- Job: the front skin of an upright robot body, removable for service.
- Datum: the floor under the drive axle; distances ahead of it and above it.
- Rear skin: meets this one in an upright plane 170 mm ahead. The body is about 250 mm wide at the waist and 305 at the chest.
- Base: its top is 295 mm high. The body ends at 1,228.
- Inside, shelves reach 296 mm ahead, 60 mm either side of the middle.
- Monitor: 192 × 296 mm, face centred 260 ahead and 1,050 high, leaning back 23 degrees.
- A laser scanner needs free sight to front and sides from the base up to 350 high, back to 240 ahead.
- A recess panel 184 mm wide enters from the top edge down to 1,204. A lamp at 560 high needs a 38 mm hole.
- Screw lugs on each side: 422 and 639 high, 188 ahead; 904 high, 246 ahead. Screw shoulders are 7 × 3.4 mm.
- Loads: light trim and knocks.
- Quantity: 100 a year.

This is a skin over 900 mm tall, so an injection mould would be out of proportion to 100 pieces a year. It is vacuum formed from 6 mm ABS, routed, drilled in a jig and painted. Forming stretches the sheet to nearly twice its area, which leaves a wall of about 3 mm on average; 3 mm sheet would leave only about 1.6. The wall at the six screw holes is to be measured on the first piece, since the 3.4 mm shoulders take no more than that.

It comes off the tool forward. The sides therefore lean in from the seam by 0.047 mm per mm, about 2.7 degrees. The chest has a flat that leans back 23 degrees, in the plane of the monitor's face. The window in it leaves 2.5 mm at the monitor's sides and about 4 to 5 mm at its ends, because it is routed horizontally through the sloping wall.

The scanner's slot is cut right through both sides, up to 358 mm high and back to 232 mm ahead, so no skin stands in its view. Six 8 mm holes give the 7 mm screw shoulders 0.5 mm of play, which takes up the spread of a formed part.

The part in build123d (millimetres):

```python
"""Front shell."""

import math
from bisect import bisect
from functools import cache
from itertools import accumulate
from build123d import *

UP, DOWN, FRONT, REAR, LEFT, RIGHT = (Vector(v) for v in ((0, 0, 1), (0, 0, -1), (0, -1, 0), (0, 1, 0), (1, 0, 0), (-1, 0, 0)))
SIDES = (1, -1)
HANGING = (Align.CENTER, Align.CENTER, Align.MAX)
WALL = 3
DECK_Z = 295
BODY = [(262, 131, -378, -14, 2.2, 2.2, 2.6), (325, 131, -372, -14, 2.2, 2.2, 2.6), (405, 128, -333, -14, 2.3, 2.3, 2.6), (500, 126, -319, -14, 2.3, 2.3, 2.6),
        (640, 126, -318, -14, 2.4, 2.4, 2.6), (755, 132, -323, -14, 2.8, 2.8, 2.6), (830, 146, -337, -14, 4, 4, 2.7), (860, 153, -345, -14, 5.5, 5.5, 2.8),
        (888, 154, -338, -14, 6, 6, 2.8), (1000, 152, -290, -12, 6, 6, 3.2), (1120, 149, -238, -12, 6, 5, 3.5), (1185, 144, -209, -14, 6, 4, 3.5),
        (1228, 130, -192, -32, 6, 3, 3.5), (1228, 105, -184, -56, 6, 3, 3.5)]
SEAM_Y, SEAM_GAP, SEAM_PAST, LEAN = -170, 0.4, 12, 0.047
BACK_Y, BODY_TOP = -22, BODY[-1][0]
SCREEN_AT, SCREEN_LEAN = (0, -260, 1050), 23
MONITOR = (192, 296, 22)
BAY_Y = -232
BAY_TOP = 358
BAY_CORNER = 5
LAMP_Z = 560
SHELL_HOLE = 8
THROAT_HALF = 92
THROAT_Z = 1204
SHELF_Z = (404, 621, 886)
TAB_RISE = 18
SEAM_SCREW_Y = ((-188, -150), (-188, -150), (-246, -128))


def seat(point, way):
    """A place on a face, with z pointing out of it: where a hole starts and a screw's head bears."""
    way = Vector(way).normalized()
    across = LEFT if abs(way.X) < 0.9 else REAR
    return Plane(Vector(point), x_dir=across - way * across.dot(way), z_dir=way).location


def deeper(places, depth):
    return [p * Pos(0, 0, -depth) for p in places]


def drill(places, d, depth):
    with Locations(*places):
        Cylinder(d / 2, depth, align=HANGING, mode=Mode.SUBTRACT)


def oblong(size, radius, centre=(0, 0)):
    with BuildSketch() as outline:
        with Locations(centre):
            RectangleRounded(size[0], size[1], radius)
    return outline.face()


def circle_at(d, centre=(0, 0)):
    with BuildSketch() as outline:
        with Locations(centre):
            Circle(d / 2)
    return outline.face()


def from_front(y):
    """The plane at y, seen from the front: x across, z up."""
    return Plane.XZ.offset(-y)


def row_at(rows, s):
    """The section at s on the smooth curve that the control rows lead."""
    k = min(int(s), len(rows) - 3)
    t, (a, b, c) = s - k, rows[k:k + 3]
    start = a if k == 0 else [(p + q) / 2 for p, q in zip(a, b)]
    end = c if k == len(rows) - 3 else [(p + q) / 2 for p, q in zip(b, c)]
    return [(1 - t) ** 2 * p + 2 * t * (1 - t) * q + t * t * r for p, q, r in zip(start, b, end)]


def fullness(turn, across, along):
    """A point of the unit outline |x|^across + |y|^along = 1, at turn from +y."""
    x, y, r = math.sin(turn), math.cos(turn), 1.2
    for _ in range(7):
        u, v = abs(r * x) ** across, abs(r * y) ** along
        r -= r * (u + v - 1) / (across * u + along * v)
    return r * x, r * y


def body_point(row, turn):
    """Each half starts a little beyond the seam, and leans in from there for draft."""
    z, half, front, back, across, along, behind = row
    x, y = fullness(turn, *((behind, behind) if math.cos(turn) > 0 else (across, along)))
    start = SEAM_Y - math.copysign(SEAM_PAST, y)
    depth = abs(y * ((back if y > 0 else front) - start))
    return Vector((half - LEAN * depth) * x, start + math.copysign(depth, y), z)


def sections(rows, point, turns, wall, step):
    """Rings of points, wall inside the skin, at even steps that grow shorter where the skin turns."""
    fine = [k / 40 for k in range(40 * (len(rows) - 2) + 1)]
    line = [point(row_at(rows, s), turns[len(turns) // 2]) for s in fine]
    ways = [b - a for a, b in zip(line, line[1:])]
    run = [0, *accumulate(b.length / step + a.get_angle(b) / 16 for a, b in zip([ways[0], *ways], ways))]
    count, rings = round(run[-1]), []
    for i in range(count + 1):
        k = min(bisect(run, far := run[-1] * i / count), len(run) - 1)
        s = fine[k - 1] + (far - run[k - 1]) / (run[k] - run[k - 1]) / 40
        row, above, ring = row_at(rows, s), row_at(rows, s + 1e-4), []
        for turn in turns:
            p = point(row, turn)
            p -= (point(above, turn) - p).normalized().cross((point(row, turn + 1e-4) - p).normalized()).normalized() * wall
            ring.append(Vector(p.X, p.Y, row[0] - wall * (i == count)) if i in (0, count) else p)
        rings.append(ring)
    return rings


@cache
def body_half(side, wall):
    """The front (-1) or rear (1) half of the body. The rear's top falls away from the seam, for draft."""
    rings = sections(BODY, body_point, [math.pi * ((side < 0) + 0.999 * (k / 28 - 0.5)) for k in range(29)], wall, 24)
    rings = [[p - UP * (LEAN * (p.Y - SEAM_Y) * (side > 0) * (p.Z - BODY[0][0]) / (BODY_TOP - BODY[0][0])) for p in ring] for ring in rings]
    return Solid.make_loft([Wire([Edge.make_spline(ring, parameters=list(range(29))), Edge.make_line(ring[-1], ring[0])]) for ring in rings])


SCREEN = Plane(SCREEN_AT, x_dir=LEFT, z_dir=(0, -math.cos(math.radians(SCREEN_LEAN)), math.sin(math.radians(SCREEN_LEAN))))


@cache
def body_form(side, wall):
    """A half of the body with its flat: the screen's in front, the back panel behind."""
    with BuildPart() as form:
        add(body_half(side, wall))
        split(bisect_by=(SCREEN if side < 0 else Plane((0, BACK_Y, 0), z_dir=REAR)).offset(-wall), keep=Keep.BOTTOM)
    return form.part


def on_skin(skin, inside, way):
    """The seat where a line from a point inside leaves a skin."""
    point, normal = max(skin.find_intersection_points(Axis(Vector(inside), way)), key=lambda hit: hit[0].dot(way))
    return seat(point, normal if normal.dot(way) > 0 else -normal)


@cache
def seam_screws(level):
    """Four seats on the body at a shelf: two on the front shell, then two on the rear."""
    return [on_skin(body_half(half, 0), (0, y, SHELF_Z[level] + TAB_RISE), LEFT * side) for half, y in zip((-1, 1), SEAM_SCREW_Y[level]) for side in SIDES]


def screen_window():
    """The monitor's opening, seen from the front."""
    return oblong((MONITOR[0] + 5, (MONITOR[1] + 9) * SCREEN.y_dir.Z), 6.5, (0, SCREEN_AT[2] - 0.6))


def throat_notch(grow=0.0, side_room=0.0):
    return oblong((2 * (THROAT_HALF + grow - side_room), 60 + 2 * grow), 10 + grow, (0, THROAT_Z + 30))


def bay_notch():
    """The scanner's slot, seen from the side."""
    return oblong((200, 120), BAY_CORNER, (BAY_Y - 100, BAY_TOP - 60))


def lamp_hole():
    return circle_at(38, (0, LAMP_Z))


def body_shell(side):
    with BuildPart() as shell:
        add(body_form(side, 0))
        split(bisect_by=Plane((0, SEAM_Y + side * SEAM_GAP / 2, 0), z_dir=REAR * side))
        split(bisect_by=Plane.XY.offset(DECK_Z + 0.5))
        add(body_form(side, WALL), mode=Mode.SUBTRACT)
    return shell.part


def shell_screws(side):
    return [place for level in range(3) for place in seam_screws(level)[1 + side:3 + side]]


with BuildPart() as shell:
    add(body_shell(-1))
    for outline in (screen_window(), throat_notch(), lamp_hole()):
        extrude(from_front(SEAM_Y + 1) * outline, 220, dir=FRONT, mode=Mode.SUBTRACT)
    extrude(Plane.YZ * bay_notch(), 160, both=True, mode=Mode.SUBTRACT)
    drill(deeper(shell_screws(-1), -1), SHELL_HOLE, WALL + 2)

result = shell.part
```
